Between a turning clamp screw and a finished cabinet panel sits this small piece, which must stand still on the panel and spread 800 N without scuffing it. The screw ends in a shoulder 6.2 mm across, from which a 4.2 mm spigot projects; once this piece is on, the spigot's end is flared to 5.6 mm and reaches 2.3 mm below the shoulder, where it must stay clear of the panel. An upright face stands 13.5 mm from the screw's axis, and no more than 9.5 mm of height is free above the thickest panel. The yearly need is 10,000, for use in damp and dust.

The spigot's end must hang clear of the panel, so the piece is a dome on a flat rim. I press it from 1.2 mm DC01 steel strip, which forms easily and is cheap at this volume, and nickel plate it against damp.

It is 5.3 mm high. With the shoulder down on the crown, the flared end stays about 3 mm above the panel. The crown is flat over 6.4 mm, just wider than the shoulder that turns on it. A 4.5 mm hole clears the spigot and holds the flare. It is pierced after forming, so that the dome doesn't stretch it. The seat left round it carries 800 N / 14.3 mm² = 56 MPa.

The outside is 25.5 mm across, 0.75 mm clear of the upright. The flat rim starts 10.3 mm from the axis and gives 177 mm² of contact, or 4.5 MPa on the panel. Its friction there works at a larger radius than the shoulder's, so the pad stops while the screw turns.

CAD program (OpenSCAD, mm):

```openscad
// Swivel pad.

$fn = 96;

pad_hole = 4.5;
pad_d = 25.5;
pad_thick = 1.2;

// underside of the pad
crown_d = 6.4;
dome_r = 6.5;
foot_r = 1.7;
dome_angle = 60;
pad_height = (dome_r + foot_r) * (1 - cos(dome_angle)) + pad_thick;

foot_x = crown_d / 2 + (dome_r + foot_r) * sin(dome_angle);  // where the foot runs into the flat rim
top_r = dome_r + pad_thick;  // dome radius on the top side

dome_centre = [crown_d / 2, pad_height - top_r];
foot_centre = [foot_x, foot_r];
arc_steps = 16;

// Points of an arc from angle a to angle b, without its start point
function arc(centre, r, a, b) = [
    for (i = [1 : arc_steps])
        let (t = a + (b - a) * i / arc_steps)
        centre + r * [cos(t), sin(t)]
];

// Half section: out along the underside, back along the top side
module half_section() {
    polygon(concat(
        [
            [pad_hole / 2, pad_height - pad_thick],
            [crown_d / 2, pad_height - pad_thick]
        ],
        arc(dome_centre, dome_r, 90, 90 - dome_angle),
        arc(foot_centre, foot_r, 270 - dome_angle, 270),
        [
            [pad_d / 2, 0],
            [pad_d / 2, pad_thick],
            [foot_x, pad_thick]
        ],
        arc(foot_centre, foot_r - pad_thick, 270, 270 - dome_angle),
        arc(dome_centre, top_r, 90 - dome_angle, 90),
        [[pad_hole / 2, pad_height]]
    ));
}

module pad() {
    rotate_extrude() half_section();
}

pad();
```
